- Job: the frame of a nano servo, between top case and cover. It carries motor, sensor and gear pins.
- Datum: output axis, upper joint face z 0; mm. Joint faces: x −4.0 to 11.2, y ±4.5, z 0 and −9.0.
- Motor: 6.0 × 12, bonded, axis (8.1, 1.0), front z −0.6; its 1.98 nose centres it.
- Bush: 2.62 shank to z −1.6, 3.2 flange seated at z −0.5.
- Pressed pins: 1.0 at (4.34, −0.30), foot z −2.25; 0.5 at (7.78, −1.56), foot z −0.6.
- Gears: 6.22 wheel on the long pin, running on z −0.1; 1.54 pinion on the short pin, from z 0.
- Sensor: 5.6 × 4.8, corners R1.8, top z −1.8, wires looping below.
- Top case recess: slot shape 7.1 wide, centres x 0 and 7.0; wheels turn in it above z 0.65.
- Cover bay: x −3.5 to 4.9, y ±3.9, less an R1.05 screw boss at (−2.95, 3.45); board top z −10.3.
- M1.2 screws pass at (−2.95, 3.45), (10.15, −3.45).
- Chassis groove: key 1.8 × 1.0 at x 3.6, z −7.5 to −3.5, side +y.
- 5,000 yearly.

Motor, bush and gear pins all take their place from the deck between motor and gears. So the deck's seats are all cut from above in one set-up and finished with fine reamers. 6061-T6 is enough here, because the long pin is gripped over 2.05 mm.

The long pin's seat is 0.99 mm across, for a press fit, and 0.2 mm deeper than the pin's foot. The 9 mm pin can then be pressed to height if it is up to 0.2 mm too long. A dowel's usual ±0.25 mm allows a little more, so pins over 9.2 mm are sorted out first.

The motor's 6.1 mm bore leaves a bond line. It also leaves 0.45 mm of wall on the key's side, but only 0.05 mm at the end face. That skin cannot be kept, so the bore is opened there as a 2.1 mm window.

A spigot above and a lip below, each with 0.02 mm of play, line up the neighbours. The lip stops 0.1 mm above the board and holds it down. Inside it, a hollow leaves room for the sensor's wire loops, and a shaped pocket keeps the sensor from turning.

The model, in build123d:

```python
"""Middle case. z = 0 is the servo's base here; the brief's z 0, the upper joint face, is at z = 13.8."""

import math
from collections import namedtuple
from build123d import *

CASE_L, CASE_W, CORNER_R = 15.2, 9.0, 0.6
CABLE_END = -4.0
MOTOR_END = CABLE_END + CASE_L
CASE_MID = CABLE_END + CASE_L / 2
SIDE = CASE_W / 2
LOWER_SEAM = 4.8
UPPER_SEAM = 13.8
RIB_W, RIB_H, RIB_ROOT_R, RIB_FOOT, RIB_TOP = 1.8, 1.0, 0.75, 6.3, 10.3
WINDOW_W = 2.1
WINDOW_TOP = 13.2
SCREW_INSET = 1.05
SCREWS = [(CABLE_END + SCREW_INSET, SIDE - SCREW_INSET), (MOTOR_END - SCREW_INSET, SCREW_INSET - SIDE)]
SCREW_CLEAR = 1.3
MOTOR_AT = (8.1, 1.0)
MOTOR_FACE = WINDOW_TOP
MOTOR_BORE = 6.1  # leaves a bond line
MOTOR_NOSE_D = 2.0
ROOT_ROUND = 0.3
FULL_ROUND = 0.5
Mesh = namedtuple("Mesh", "module pressure pinion wheel shift pinion_d wheel_d face backlash wheel_round", defaults=[ROOT_ROUND])
MESHES = [
    Mesh(0.12, 20, 9, 34, 0.62, 1.42, 4.2, 0.4, 0.03),  # motor pinion to first gear
    Mesh(0.12, 20, 10, 51, 0.55, 1.54, 6.22, 0.45, 0.025, FULL_ROUND),  # first gear to second
    Mesh(0.15, 25, 13, 44, 0.55, 2.38, 6.91, 0.7, 0.02),  # second gear to third
    Mesh(0.18, 25, 16, 32, 0.4, 3.38, 5.99, 1.3, 0.015),  # third gear to fourth
    Mesh(0.2, 25, 12, 30, 0.5, 2.96, 6.52, 3.0, 0.01),  # fourth gear to output
]
HUB_H = 0.1
WHEEL_GAP = 0.2
MAIN_PIN_REACH, MAIN_PIN_TURN = 4.35, -4  # from the output axis, turned away from the motor
MAIN_PIN_D = 1.0
MAIN_PIN_FOOT = 11.55
SHORT_PIN_D = 0.5
SHORT_PIN_FOOT = MOTOR_FACE
PIN_GRIP = 0.01
PIN_END = 0.05
PIN_FOOT_ROOM = 0.2  # the long pin is pressed to its height, and this room under it takes up extra length
OUTPUT_AT = (0.0, 0.0)
MAIN_PIN_AT = (MAIN_PIN_REACH * math.cos(math.radians(MAIN_PIN_TURN)), MAIN_PIN_REACH * math.sin(math.radians(MAIN_PIN_TURN)))
CENTRES = [mesh.module * (mesh.pinion + mesh.wheel) / 2 for mesh in MESHES[:2]] + [MAIN_PIN_REACH] * 3
LEVELS = [UPPER_SEAM + sum(mesh.face + WHEEL_GAP for mesh in MESHES[1:k]) for k in range(1, len(MESHES))]
WHEEL_FOOT = [LEVELS[1], *LEVELS]


def meeting_point(a, from_a, b, from_b):
    """The point at these distances from a and b, to the right of the line from a to b."""
    span = math.dist(a, b)
    angle = math.atan2(b[1] - a[1], b[0] - a[0]) - math.acos((from_a**2 + span**2 - from_b**2) / (2 * from_a * span))
    return (a[0] + from_a * math.cos(angle), a[1] + from_a * math.sin(angle))


SHORT_PIN_AT = meeting_point(MAIN_PIN_AT, CENTRES[1], MOTOR_AT, CENTRES[0])
BUSH_D = 2.6
BUSH_FLANGE_H = 0.4
BUSH_RECESS_D = 3.4
ROOM_R = 3.55
ROOM_END_X = 7.0
SPIGOT_TOP, SPIGOT_PLAY = 14.3, 0.02
SECOND_POCKET_R, SECOND_GATE_W, FIRST_WELL_R = 3.22, 4.0, 1.1  # room in the spigot for the second wheel and the first pinion
SECOND_FLOOR = WHEEL_FOOT[1] - HUB_H
BUSH_SEAT = SECOND_FLOOR - BUSH_FLANGE_H
POT_L = 5.6
POT_W = 4.8
POT_R = 1.8
POT_TOP = 12.0
POT_PLAY = 0.15
BAY_X0 = -3.5
BAY_X1 = 4.9
BAY_SIDE = 3.9
BAY_R = 0.55
BOSS_R = 1.05
LIP_W, HOLLOW_R, HOLLOW_CEILING = 0.42, 1.05, 10.8  # the middle case's lip and the hollow inside it
BOARD_FOOT, BOARD_T, BOARD_PLAY = 2.7, 0.8, 0.1
LIP_FOOT = BOARD_FOOT + BOARD_T + BOARD_PLAY
LEAD_IN = 0.2
DRILL_POINT = 140
ON_FOOT = (Align.CENTER, Align.CENTER, Align.MIN)


def level(z):
    return Plane.XY.offset(z)


def rim(part, z):
    """The outer edges of the largest flat face at height z."""
    faces = part.faces().filter_by(Plane.XY).filter_by_position(Axis.Z, z - 1e-4, z + 1e-4)
    return faces.sort_by(SortBy.AREA)[-1].outer_wire().edges()


def drilled(d, depth):
    """What a drill takes out of a blind hole, from z = 0 upward."""
    with BuildPart() as hole:
        Cylinder(d / 2, depth, align=ON_FOOT)
        with Locations((0, 0, depth)):
            Cone(d / 2, 0, d / 2 / math.tan(math.radians(DRILL_POINT / 2)), align=ON_FOOT)
    return hole.part


def body_outline():
    with BuildSketch() as outline:
        with Locations((CASE_MID, 0)):
            RectangleRounded(CASE_L, CASE_W, CORNER_R)
    return outline.sketch


def rib_outline():
    with BuildSketch() as outline:
        add(body_outline())
        with Locations((CASE_MID, SIDE)):
            Rectangle(RIB_W, 2 * RIB_H)
        roots = [v for v in outline.vertices() if abs(v.Y - SIDE) < 1e-4 and abs(v.X - CASE_MID) < RIB_W]
        fillet(roots, RIB_ROOT_R)
    return outline.sketch


def spigot_outline():
    with BuildSketch() as outline:
        with Locations((ROOM_END_X / 2, 0)):
            SlotCenterToCenter(ROOM_END_X, 2 * (ROOM_R - SPIGOT_PLAY))
    return outline.sketch


def bay_outline(inset=0.0, corner=BAY_R, side_inset=0.0):
    """The board's bay, clear of the screw boss; inset, it gives the board, the lip and the hollow."""
    with BuildSketch() as outline:
        with Locations(((BAY_X0 + BAY_X1) / 2, 0)):
            Rectangle(BAY_X1 - BAY_X0 - 2 * inset, 2 * (BAY_SIDE - inset - side_inset))
        with Locations(SCREWS[0]):
            Circle(BOSS_R + inset, mode=Mode.SUBTRACT)
        fillet(outline.vertices(), corner)
    return outline.sketch


def window_outline():
    """The motor's bore, opened through the end wall."""
    with BuildSketch() as outline:
        with Locations(MOTOR_AT):
            Circle(MOTOR_BORE / 2)
            Rectangle(MOTOR_BORE, WINDOW_W, align=(Align.MIN, Align.CENTER))
    return outline.sketch


def deck_pin_seats():
    """Place, diameter, mouth and depth of the two pressed seats in the deck."""
    return [
        (MAIN_PIN_AT, MAIN_PIN_D * (1 - PIN_GRIP), SECOND_FLOOR, SECOND_FLOOR - MAIN_PIN_FOOT + PIN_FOOT_ROOM),
        (SHORT_PIN_AT, SHORT_PIN_D * (1 - PIN_GRIP), UPPER_SEAM, UPPER_SEAM - SHORT_PIN_FOOT),
    ]


with BuildPart() as case:
    with BuildSketch(level(LOWER_SEAM)):
        add(body_outline())
    extrude(amount=UPPER_SEAM - LOWER_SEAM)
    with BuildSketch(level(RIB_FOOT)):
        add(rib_outline())
    extrude(amount=RIB_TOP - RIB_FOOT)
    # Spigot into the top case, lip into the cover
    with BuildSketch(level(UPPER_SEAM)):
        add(spigot_outline())
    extrude(amount=SPIGOT_TOP - UPPER_SEAM)
    chamfer(rim(case, SPIGOT_TOP), LEAD_IN)
    with BuildSketch(level(LIP_FOOT)):
        add(bay_outline(SPIGOT_PLAY))
    extrude(amount=LOWER_SEAM - LIP_FOOT)
    chamfer(rim(case, LIP_FOOT), LEAD_IN)
    # Hollow over the board, and the pocket that keys the potentiometer
    with BuildSketch(level(LIP_FOOT)):
        add(bay_outline(SPIGOT_PLAY + LIP_W, HOLLOW_R))
    extrude(amount=HOLLOW_CEILING - LIP_FOOT, mode=Mode.SUBTRACT)
    with BuildSketch(level(HOLLOW_CEILING)):
        RectangleRounded(POT_L + 2 * POT_PLAY, POT_W + 2 * POT_PLAY, POT_R + POT_PLAY)
    extrude(amount=POT_TOP - HOLLOW_CEILING, mode=Mode.SUBTRACT)
    # Motor bore with its window
    with BuildSketch(level(LOWER_SEAM)):
        add(window_outline())
    extrude(amount=WINDOW_TOP - LOWER_SEAM, mode=Mode.SUBTRACT)
    # Room in the spigot for the second wheel and the first pinion
    with BuildSketch(level(UPPER_SEAM)):
        with Locations(MAIN_PIN_AT):
            Rectangle(SECOND_GATE_W, SIDE, align=(Align.CENTER, Align.MAX))
        with Locations(SHORT_PIN_AT):
            Circle(FIRST_WELL_R)
    extrude(amount=SPIGOT_TOP - UPPER_SEAM, mode=Mode.SUBTRACT)
    with Locations((*MAIN_PIN_AT, SECOND_FLOOR)):
        Cylinder(SECOND_POCKET_R, SPIGOT_TOP - SECOND_FLOOR, align=ON_FOOT, mode=Mode.SUBTRACT)
    # Gear deck: seats of the motor's nose, the bush and the pins
    with Locations((*MOTOR_AT, SPIGOT_TOP)):
        Hole(MOTOR_NOSE_D / 2)
    with Locations((*OUTPUT_AT, SPIGOT_TOP)):
        CounterBoreHole(BUSH_D / 2, BUSH_RECESS_D / 2, SPIGOT_TOP - BUSH_SEAT)
    for at, d, mouth, depth in deck_pin_seats():
        with Locations(Location((*at, mouth), (180, 0, 0))):
            add(drilled(d, depth), mode=Mode.SUBTRACT)
            Cone(d / 2 + PIN_END, d / 2, PIN_END, align=ON_FOOT, mode=Mode.SUBTRACT)
    with Locations(*[(*at, UPPER_SEAM) for at in SCREWS]):
        Hole(SCREW_CLEAR / 2)

result = case.part
```
